A portable robot arm stands on a steel carrier, and this plate goes between the two and closes the foot's open underside. The foot is 149 mm across with a 106 mm opening. Its four M8 bolts come from above on a 132 mm circle at 57°, 147°, 237° and 327°, and end in threads in the carrier below. Two 8 mm pins at 12° and 192° on the same circle must locate the foot, entering it by 8 mm. The carrier has an 80 mm hole in its middle and four M6 threads for this plate on a 158 mm circle, at the bolts' angles. An M4 earth screw must be held inside the foot, 30 mm from the centre at 37°. The arm can twist the joint with 180 N m. Two people carry the whole machine, so mass counts; 500 are needed a year.

The plate only spreads clamping force and holds two pins, so 10 mm of 6061 is enough. As a hexagon 198 mm across its corners it weighs about 0.7 kg; steel would weigh 2 kg. It is laser-cut, then counterbored, drilled and reamed in a jig, and painted. The underside, a 160 mm circle on top and the counterbores are masked first: paint there would narrow the pin holes, insulate the earth screw's lug from the plate, and settle under the bolts until they lose their grip. The circle is wider than the foot because the foot's cable boss rests on the plate too, out to a radius of 78.5 mm.

The 180 N m puts 180 / 0.132 = 1.4 kN on each pin. Over 8 mm of grip that presses the aluminium at 21 MPa, so the pins can sit straight in reamed holes of 7.98 mm, without bushes.

The M6 heads reach in to a radius of 74 mm, just under the foot's 74.5 mm edge. They are therefore sunk 6.5 mm deep, and the plate is screwed down before the foot goes on. The M8 bolts pass through 9 mm holes. The middle stays solid to close the foot, with one M4 thread for the earth. Beside two of the counterbores only 1.3 mm of edge is left, which is thin but carries nothing.

The model, in CadQuery:

```python
"""Adapter plate. Closes the foot from below."""

import math
import cadquery as cq

CLEAR = {2.5: 2.9, 3: 3.4, 4: 4.5, 5: 5.5, 6: 6.6, 8: 9}
DOWEL_TIGHT = 0.02
FOOT_TURN = 102
FOOT_CIRCLE = 66
FOOT_PIN = (8, 16)
EARTH_AT = (30, -65)
EARTH_SCREW = (4, 8)
HEX_R = 99
HEX_THICK = 10
HEX_CIRCLE = 79
HEX_SCREW_SEAT = 3.5


def polar(r, angle):
    return r * math.cos(math.radians(angle)), r * math.sin(math.radians(angle))


def circle_of(r, count, first=0):
    return [polar(r, first + 360 * k / count) for k in range(count)]


BASE_BOLTS = circle_of(FOOT_CIRCLE, 4, FOOT_TURN + 45)
BASE_PINS = circle_of(FOOT_CIRCLE, 2, FOOT_TURN + 90)
HEX_HOLES = circle_of(HEX_CIRCLE, 4, FOOT_TURN + 45)
HEX_CORNERS = circle_of(HEX_R, 6, 30)
EARTH_HOLE = polar(EARTH_AT[0], FOOT_TURN + EARTH_AT[1])

result = (
    cq.Workplane("XY")
    .polyline(HEX_CORNERS)
    .close()
    .extrude(HEX_THICK)
    .faces(">Z")
    .workplane(origin=(0, 0, HEX_THICK))
    .pushPoints(BASE_BOLTS)
    .hole(CLEAR[8])
    .pushPoints(BASE_PINS)
    .hole(FOOT_PIN[0] - DOWEL_TIGHT)
    .pushPoints(HEX_HOLES)
    .cboreHole(CLEAR[6], 11, HEX_THICK - HEX_SCREW_SEAT)
    .pushPoints([EARTH_HOLE])
    .hole(EARTH_SCREW[0])
)
```
